Each side of this robot has an equipment bay inside its belt loop. One piece is to serve as the right bay's roof and the left bay's floor; 20 a year. Datum: x forward from the robot's middle, y away from the axle line, z outboard from the middle plane.

- Frame face at z 19: M5 at x −82, −45, 45, 82, 130, 156, y 26.
- Gear case: fills the space behind x −122.2, up to z 40, where a ledge at y 47.9 begins; M4 into it at x −198.2 and −148.2, z 46.
- Cross walls, edges at y 48: M3 at x ±118 and ±211.5, z 68 and 132.
- Cover at z 188: M4 at x 0, ±100, ±136, ±200, y 39.
- Belt: its teeth pass at y 57.7, on slide strips 7.6 mm thick. Strip screws, M3: x −95, 95, 190 at z 40.5; x ±95, ±190 at z 159.5.

A step edge may press on the belt with 560 N. Dust and splashes must stay out.

A long shallow channel closes the bay and gives every neighbour a face to screw to. I cut it by laser from 2 mm 5052, which takes the bends, and fold two flanges.

Its outer face lies at y 50, so a 7.6 mm strip reaches 57.6, just under the belt's teeth. The step load goes through the strips into the sheet, and the cross walls support it from inside.

The inboard flange is 31 mm deep, to reach the frame screws at y 26. The outboard one is 19 mm deep, enough for the cover's fixings while leaving the opening tall. Holes of 7.1 mm there take clinched M4 standoffs, and 4.2 mm holes take clinched M3 nuts for the strips, because 2 mm sheet is thin for threads.

Behind x −121.7 the inboard flange and the sheet next to it are cut away up to z 40.3. The pan then lies on the gear case's ledge and screws to it.

The sheet alone doesn't keep dust and splashes out. The cover stands 2 mm off the outboard flange, so a 3 mm foam gasket goes between them. The cut-out leaves a 0.5 mm slit along the gear case's front; that slit, and the seams with the frame, the case and the end walls, must get a bead of sealant.

The part in CadQuery (millimetres):

```python
"""Bay pan."""

import cadquery as cq

PITCH = 12.7
WHEEL_TEETH = 30
MAIN_LUGS = 39
HALF_BASE = (MAIN_LUGS * 3 - WHEEL_TEETH) * PITCH / 4
SPINE_T = 19
CASE_L = 154
CASE_LEDGE_AT = 40
CASE_TAPS = (78, 128)
CASE_TAP_AT = 46
BAY_X, BAY_Y, BAY_AT, PAN_T, PAN_IN, PAN_OUT = 214.5, 50, 186, 2, 31, 19
PAN_BOLTS, PAN_BOLT_Y = (-82, -45, 45, 82, 130, 156), 26
COVER_BOLTS, COVER_BOLT_Y = (-200, -136, -100, 0, 100, 136, 200), 39
WALL_T, BULKHEAD_X, WALL_SCREW_AT = 6, 118, (68, 132)
WALL_X = BAY_X - WALL_T / 2
STRIP_AT = {"inner": 40.5, "outer": 159.5}
STRIP_FROM = {"inner": -120, "outer": -235}
CLEARANCE = {2: 2.4, 3: 3.4, 4: 4.5, 5: 5.5, 6: 6.6, 8: 9}
CLINCH_HOLE, NUT_HOLE = 7.1, 4.2  # for M4 standoffs and M3 nuts

CASE_FRONT = CASE_L - HALF_BASE

WALL_SCREWS = [(s * x, z) for x in (BULKHEAD_X, WALL_X) for s in (-1, 1) for z in WALL_SCREW_AT]
CASE_SCREWS = [(x - HALF_BASE, CASE_TAP_AT) for x in CASE_TAPS]
STRIP_SCREWS = {name: [x for x in (-190, -95, 95, 190) if x > start] for name, start in STRIP_FROM.items()}
STRIP_NUTS = [(x, STRIP_AT[name]) for name, xs in STRIP_SCREWS.items() for x in xs]
PAN_NOTCH = (CASE_FRONT + 0.5, CASE_LEDGE_AT + 0.3)  # round the gear case: up to this x and this station
PAN_HOLES = [(WALL_SCREWS, CLEARANCE[3]), (CASE_SCREWS, CLEARANCE[4]), (STRIP_NUTS, NUT_HOLE)]


def make_bay_pan():
    # Top or floor of a bay, in the axes of its side
    t, inner, outer = PAN_T, SPINE_T, BAY_AT
    r = 2 * t
    pan = (
        cq.Workplane("YZ", origin=(-BAY_X, 0, 0))
        .moveTo(BAY_Y - PAN_IN, inner)
        .lineTo(BAY_Y - r, inner)
        .tangentArcPoint((BAY_Y, inner + r), relative=False)
        .lineTo(BAY_Y, outer - r)
        .tangentArcPoint((BAY_Y - r, outer), relative=False)
        .lineTo(BAY_Y - PAN_OUT, outer)
        .lineTo(BAY_Y - PAN_OUT, outer - t)
        .lineTo(BAY_Y - r, outer - t)
        .tangentArcPoint((BAY_Y - t, outer - r), relative=False)
        .lineTo(BAY_Y - t, inner + r)
        .tangentArcPoint((BAY_Y - r, inner + t), relative=False)
        .lineTo(BAY_Y - PAN_IN, inner + t)
        .close()
        .extrude(2 * BAY_X)
    )

    notch = cq.Workplane("XY").box(PAN_NOTCH[0] + BAY_X, BAY_Y, PAN_NOTCH[1], centered=False)
    pan = pan.cut(notch.translate((-BAY_X, 0, 0)))

    pan = (
        pan.copyWorkplane(cq.Workplane("XY", origin=(0, 0, inner + t)))
        .pushPoints([(x, PAN_BOLT_Y) for x in PAN_BOLTS])
        .circle(CLEARANCE[5] / 2)
        .cutBlind(-t)
    )
    pan = (
        pan.copyWorkplane(cq.Workplane("XY", origin=(0, 0, outer)))
        .pushPoints([(x, COVER_BOLT_Y) for x in COVER_BOLTS])
        .circle(CLINCH_HOLE / 2)
        .cutBlind(-t)
    )
    for points, d in PAN_HOLES:
        pan = (
            pan.copyWorkplane(cq.Workplane("XZ", origin=(0, BAY_Y, 0)))
            .pushPoints(points)
            .circle(d / 2)
            .cutBlind(t)
        )
    return pan


result = make_bay_pan()
```
